Pupils watch the cutter through the front and roof of a milling machine's lifting hood, and this part is that transparent front and roof. From the hinge line at the roof, its outer face runs level 512 mm above the bench to 328 mm forward, falls at 20 degrees to 411 mm forward and 482 mm up, where the side frames are rounded to 17 mm, and then drops to end 4 mm above a deck at about 121 mm; two hinges take three M4 screws each, 11.5 mm forward of the line, at ±165 mm from the middle and 22 mm to either side, and plastic side frames lap over it from ±215 mm outward. It must stop thrown chips, stand cleaning, give the fingers a hold for lifting with up to 50 N, and be made 200 times a year.

A clear part nearly 400 mm high with three faces could be moulded, but 200 a year won't pay for such a mould. I cut it flat from 4 mm PET, in the glycol grade, and bend it hot over a form. PETG bends at a lower heat than polycarbonate and is tough enough for chips.

The sheet is 462 mm wide, so 16 mm lies under each side frame for bonding. The two upper bends have an inner radius of 13 mm; with the 4 mm sheet, the lower one follows the frames' 17 mm round.

The finger hold is made in the same sheet. At 137 mm above the bench the front steps in by 22 mm and then runs down to 125 mm. If 50 N pulls on 100 mm of that step, the stress is 50 x 22/267 = 4 MPa. No handle has to be bought or drilled for, and the only holes are the six for the hinges.

CAD program (build123d, mm):

```python
"""Hood pane. x = 0 is its middle, y runs to the rear with the hinge line at y = 139, and z runs up from the bench."""

from math import radians, tan
from build123d import *

LAP_X = 231
END_Y = 275
ROOF_Z = 515
KNEE_Z = 484
HOOD_Z = 125
SLOPE = 20
WALL = 3
KNEE_R = 20
SEAM_Y = 139
SEAM_GAP = 4
PANE_T = 4
FINGER_Z, FINGER_DEEP = 137, 22  # the step in the pane's lower edge, by which the hood is lifted
SHEET, BEND_R = 1.5, 1.5
HINGE_XS, HINGE_HOLES, HINGE_REACH = (165, -165), (-22, 0, 22), 11.5
CLEAR = {3: 3.4, 4: 4.5, 5: 5.5}
BELOW = (Align.CENTER, Align.CENTER, Align.MAX)
INNER_Y = END_Y - WALL
INNER_Z = ROOF_Z - WALL


def drill(places, d, depth):
    with Locations(*places):
        Cylinder(d / 2, depth, align=BELOW, mode=Mode.SUBTRACT)


def rounded(points):
    """A sketch through (u, v) or (u, v, corner radius)."""
    with BuildSketch(mode=Mode.PRIVATE) as outline:
        with BuildLine():
            Polyline(*[p[:2] for p in points], close=True)
        make_face()
        for u, v, radius in (p for p in points if len(p) == 3):
            fillet(outline.vertices().sort_by_distance((u, v, 0))[0], radius)
    return outline.sketch


def bent(points, thickness=SHEET):
    """The section of a sheet that lies to the left of a line; a third number is a bend's inner radius."""
    line = [Vector(*p[:2]) for p in points]
    ways = [(b - a).normalized() for a, b in zip(line, line[1:])]
    near, far = [], []
    for point, spot, before, after in zip(points, line, ways[:1] + ways, ways + ways[-1:]):
        other = spot + Vector(-before.Y - after.Y, before.X + after.X) * (thickness / (1 + before.dot(after)))
        inner, turn = point[2] if len(point) == 3 else BEND_R, before.cross(after).Z
        near.append((spot.X, spot.Y, inner + thickness * (turn > 0))[:3 if turn else 2])
        far.append((other.X, other.Y, inner + thickness * (turn < 0))[:3 if turn else 2])
    return rounded(near + far[::-1])


knee = KNEE_Z - WALL * tan(radians(45 - SLOPE / 2))
radius = KNEE_R - WALL - PANE_T
with BuildPart() as pane:
    section = bent([(SEAM_Y - SEAM_GAP / 2, INNER_Z), (-INNER_Y + (INNER_Z - knee) / tan(radians(SLOPE)), INNER_Z, radius),
                    (-INNER_Y, knee, radius), (-INNER_Y, FINGER_Z, PANE_T), (FINGER_DEEP - INNER_Y, FINGER_Z, PANE_T), (FINGER_DEEP - INNER_Y, HOOD_Z)], PANE_T)
    extrude(Plane.YZ * section, amount=LAP_X, both=True)
    drill([Pos(x + u, SEAM_Y - HINGE_REACH, INNER_Z) for x in HINGE_XS for u in HINGE_HOLES], CLEAR[4], PANE_T)

result = pane.part
```
